- A hollow pivot for the cable side of a robot arm's joint. The opposite side is carried and located by a reducer.
- Datum: the outer face of a cast support, where the pivot is fixed; depths count inwards. The support has a 42 mm hole and eight tapped M4 on a 56 mm circle, in a round recess 68 mm across.
- The next link holds a ball bearing, 40 × 52 × 7, at depths of 20 to 27 mm, and a lip seal for a 40 mm shaft at 12 to 18 mm. They turn round the pivot at up to 50 rpm.
- The bearing's inner ring must be free to slide.
- A plastic cable liner, 32.8 mm outside, passes through. Two M3 screws on the 56 mm circle hold its flange.
- Radial load at the bearing up to 3.1 kN, reversing.
- Two per robot, 4,000 a year.

Seal and sliding ring both wear the journal, so it is C45, turned, hardened and ground to 39.986 mm. It reaches 29 mm deep, 2 mm past the bearing. A 33 mm bore takes the liner and leaves a 3.5 mm wall. The load acts 23.5 mm from the support's face: 3,100 × 23.5 / 3,370 mm³ = 22 MPa at the root, which has a 0.8 mm fillet.

The reducer already sets the joint's axis. A pilot in the support would fight it, so the journal passes the 42 mm hole with 1 mm all round. The bearing centres the pivot, and only then are the screws tightened.

The flange is 66 mm across and 4 mm thick. Eight M4 at 5.2 kN and a friction of 0.15 hold 6.2 kN, twice the load. Two tapped M3 holes between them take the liner. Hardening warps the turned part, so journal and flange face are ground after it in one chucking, which makes them square.

The model, in build123d:

```python
"""Trunnion. Hardened and ground for bearing and seal. It has no pilot in the support: the bearing centres it before its screws are drawn tight."""

import math
from collections import namedtuple
from build123d import *

SHOULDER_OFFSET, SHOULDER_HEIGHT = 20, 380
LEAD_IN = 0.5
RING_PLAY = 0.014
PITCH = {3: 0.5, 4: 0.7, 5: 0.8, 6: 1, 12: 1.75}
CLEARANCE = {3: 3.4, 4: 4.5, 5: 5.5, 6: 6.6}
Cheek = namedtuple("Cheek", "x z lean length radii inner floor rim skirt height facet screw spots")
SHOULDER_CHEEK = Cheek(SHOULDER_OFFSET, SHOULDER_HEIGHT, 6, 92, (77, 77), 58, 69.5, 98, 9, 29, 33, 4, ((0, 64), (55, 33), (64, -28), (61, -112), (0, -162)))
ARM_HUB_HALF = 55
SUPPORT_BEARING, SUPPORT_SEAL = (40, 52, 7), (40, 52, 6)  # 6808 and its lip seal
HUB_RIB = 2
TRUNNION_TIP = 2  # stands out beyond the inner ring
TRUNNION_BORE = 33
TRUNNION_FLANGE = (66, 4)
TRUNNION_PCD = 56
TRUNNION_WEB = 9
TRUNNION_FILLET = 0.8
Ring = namedtuple("Ring", "pcd count size length")  # a circle of screws
Tube = namedtuple("Tube", "bore outside length flange_d flange_t ring")  # guides the harness through a hollow reducer
LINER = Tube(29, 32.8, 34, 44, 2.5, Ring(TRUNNION_PCD, 2, 3, 6))  # the same in the trunnions of axes 2 and 3


def polar(radius, angle):
    return radius * math.cos(math.radians(angle)), radius * math.sin(math.radians(angle))


def circle_spots(ring):
    return [polar(ring.pcd / 2, (k + 0.5) * 360 / ring.count) for k in range(ring.count)]


def planes_at(plane, spots):
    return [Plane(plane.from_local_coords(spot), plane.x_dir, plane.z_dir) for spot in spots]


Screws = namedtuple("Screws", "mouths size length grip head through", defaults=("Screw", 0))


def ring_screws(plane, ring, grip, through=0):
    return Screws(planes_at(plane, circle_spots(ring)), ring.size, ring.length, grip, through=through)


def thread_depth(screws):
    return round(max(screws.through, screws.length - screws.grip) + 2.2 * PITCH[screws.size], 1)


def drill_depth(screws):
    return thread_depth(screws) + 2 * PITCH[screws.size]


def trunnion_screws(plane):
    return ring_screws(plane, Ring(TRUNNION_PCD, 8, 4, 12), TRUNNION_FLANGE[1], TRUNNION_WEB)


LINER_SCREWS = ring_screws(Plane.XY.offset(TRUNNION_FLANGE[1]), LINER.ring, LINER.flange_t, TRUNNION_FLANGE[1])


def outline(points):
    """A polygon; a third number rounds that corner."""
    spots, runs = [Vector(p[0], p[1]) for p in points], []
    for k, spot in enumerate(spots):
        radius = points[k][2] if len(points[k]) > 2 else 0
        if not radius:
            runs.append([spot])
            continue
        back, on = (spots[k - 1] - spot).normalized(), (spots[(k + 1) % len(spots)] - spot).normalized()
        half = math.radians(back.get_angle(on)) / 2
        reach = radius / math.tan(half)
        runs.append([spot + back * reach, spot + (back + on).normalized() * (radius / math.sin(half) - radius), spot + on * reach])
    edges = []
    for run, following in zip(runs, runs[1:] + runs[:1]):
        edges += [Edge.make_three_point_arc(*run)] if len(run) == 3 else []
        edges.append(Edge.make_line(run[-1], following[0]))
    face = Face(Wire(edges))
    return face if face.normal_at().Z > 0 else -face


def turn(points, plane=Plane.XY, mode=Mode.ADD):
    """Revolves an outline of (radius, height) about the plane's normal."""
    revolve(plane * (Plane.XZ * outline(points)), Axis(plane.origin, plane.z_dir), mode=mode)


def tap(*patterns):
    for screws in patterns:
        major, core, thread, drilled = screws.size / 2, (screws.size - PITCH[screws.size]) / 2, thread_depth(screws), drill_depth(screws)
        with BuildPart(mode=Mode.PRIVATE) as hole:
            turn([(0, 0.2), (major, 0.2), (major, -thread), (core, -thread), (core, -drilled), (0, -drilled - core * math.tan(math.radians(31)))])
        add([mouth * hole.part for mouth in screws.mouths], mode=Mode.SUBTRACT)


def drill(mouths, diameter, low, high):
    add([Solid.make_cylinder(diameter / 2, high - low, mouth.offset(low)) for mouth in mouths], mode=Mode.SUBTRACT)


def clear(screws):
    drill(screws.mouths, CLEARANCE[screws.size], 0, screws.grip)


def trunnion_profile():
    journal, (flange, top) = (SUPPORT_BEARING[0] - RING_PLAY) / 2, TRUNNION_FLANGE
    end = ARM_HUB_HALF - SUPPORT_SEAL[2] - HUB_RIB - SUPPORT_BEARING[2] - TRUNNION_TIP - SHOULDER_CHEEK.inner - TRUNNION_WEB
    return [(journal - LEAD_IN, end), (journal, end + 2 * LEAD_IN), (journal, 0, TRUNNION_FILLET), (flange / 2, 0), (flange / 2, top)], plain_bore(TRUNNION_BORE, end, top)


def turn_hollow(outside, inside):
    turn(outside + inside[::-1])


def plain_bore(diameter, low, high, lead=LEAD_IN):
    r = diameter / 2
    return [(r + lead, low), (r, low + lead), (r, high - lead), (r + lead, high)]


with BuildPart() as trunnion:
    turn_hollow(*trunnion_profile())
    clear(trunnion_screws(Plane.XY))
    tap(LINER_SCREWS)

result = trunnion.part
```
